- Last gear of a small toy's drive: turns a wheel axle at 150 rpm, with up to 3.1 mN m at stall.
- Axle: steel, 1.5 mm, knurled where the gear sits. The gear must carry the torque without a key.
- Driven by a pinion of 9 teeth, module 0.4, 20°, profile shift 0.3, at 5.12 mm centre distance. Reduction 16 to 9.
- Below the axle: moulded floor at 3.85 mm, paper at 6 mm.
- Along the axle, from the gearbox's middle: a neighbouring gear's face at 6.7 mm, the pinion's teeth from there to 9.6 mm, the gearbox wall at 10.1 mm. The gear may rub on that wall, with little friction.
- Greased once, for life.
- Yearly need: 200,000.

Sixteen teeth follow from the reduction, and their tips are 7.2 mm across. That leaves 0.25 mm over the floor, which is why the axle cannot carry a larger gear.

At stall the teeth take 3.1 / 3.2 = 1 N, so a 2 mm face is ample. The bore is 1.45 mm, pressed on the knurled 1.5 mm axle, with 2 mm of material between bore and tooth roots to hold the press. Lead-ins at both ends start the axle straight.

Toward the gearbox wall a hub 3.5 mm across stands 0.2 mm proud, so only this small ring can rub and the teeth stay clear.

It is moulded in acetal, which slides well with little grease. Teeth, hub and bore pin lie in one half of the tool, so they run true to each other. The gate sits in a dimple 0.45 mm deep on the flat side, where its stub catches nothing.

The model, in FreeCAD:

```python
"""Axle gear. Its flat side lies on z = 0, which is 7.7 mm from the gearbox's middle, and +z points to the gearbox wall."""

import math
import FreeCAD as App
import Part
from FreeCAD import Vector

DRAFT = 0.75
PRESS = 0.05
AXLE_D = 1.5
MODULE = 0.4
AXLE_TEETH = 16
BACKLASH = 0.08
GEAR_HUB = 0.2
AXLE_GEAR_W = 2
AXLE_GATE_R = 1.8
GATE_SINK = 0.45


def post(tip, root, d, draft=DRAFT):
    """A post, or the pin that forms a hole: d across at its tip, and wider toward its root."""
    way = root - tip
    if not draft:
        return Part.makeCylinder(d / 2, way.Length, tip, way)
    return Part.makeCone(d / 2, d / 2 + way.Length * math.tan(math.radians(draft)), way.Length, tip, way)


def teeth(count, shift=0.0):
    """An involute gear of 20 degrees, with a tooth on +x."""
    pressure = math.radians(20)
    involute = lambda a: math.tan(a) - a
    base, root = MODULE * count / 2 * math.cos(pressure), MODULE * (count / 2 - 1.25 + shift)
    tip = MODULE * (count / 2 + 1 + 0.6 * shift)
    half = (math.pi / 2 + 2 * shift * math.tan(pressure) - BACKLASH / 2 / MODULE) / count + involute(pressure)
    flank = [(root, half)] + [(r, half - involute(math.acos(base / r))) for r in (base + (tip - base) * share for share in (0.03, 0.25, 0.6, 1))]
    spot = lambda r, a: Vector(r * math.cos(a), r * math.sin(a), 0)

    def spline(points):
        curve = Part.BSplineCurve()
        curve.interpolate(points)
        return curve.toShape()

    edges = []
    for k in range(count):
        at, pitch = 2 * math.pi * k / count, 2 * math.pi / count
        up, down = [spot(r, at - a) for r, a in flank], [spot(r, at + a) for r, a in flank[::-1]]
        edges += [spline(up), Part.Arc(up[-1], spot(tip, at), down[0]).toShape(), spline(down),
                  Part.Arc(down[-1], spot(root, at + pitch / 2), spot(root, at + pitch - half)).toShape()]
    return Part.Face(Part.Wire(edges))


def bore(d, low, high):
    """A bore along z, with a lead-in at both ends."""
    r, lead = d / 2, 0.15
    bottom = Part.makeCone(r + lead, r, 2 * lead, Vector(0, 0, low))
    middle = Part.makeCylinder(r, high - low - 4 * lead, Vector(0, 0, low + 2 * lead))
    top = Part.makeCone(r, r + lead, 2 * lead, Vector(0, 0, high - 2 * lead))
    return bottom.multiFuse([middle, top])


gear = teeth(AXLE_TEETH).extrude(Vector(0, 0, AXLE_GEAR_W))
gear = gear.fuse(post(Vector(0, 0, 0), Vector(0, 0, AXLE_GEAR_W + GEAR_HUB), AXLE_D + 2, 0)).removeSplitter()
gear = gear.cut(post(Vector(AXLE_GATE_R, 0, GATE_SINK), Vector(AXLE_GATE_R, 0, 0), 1.1, 10))  # dimple for the gate
gear = gear.cut(bore(AXLE_D - PRESS, 0, AXLE_GEAR_W + GEAR_HUB))

result = gear
Part.show(result)
```
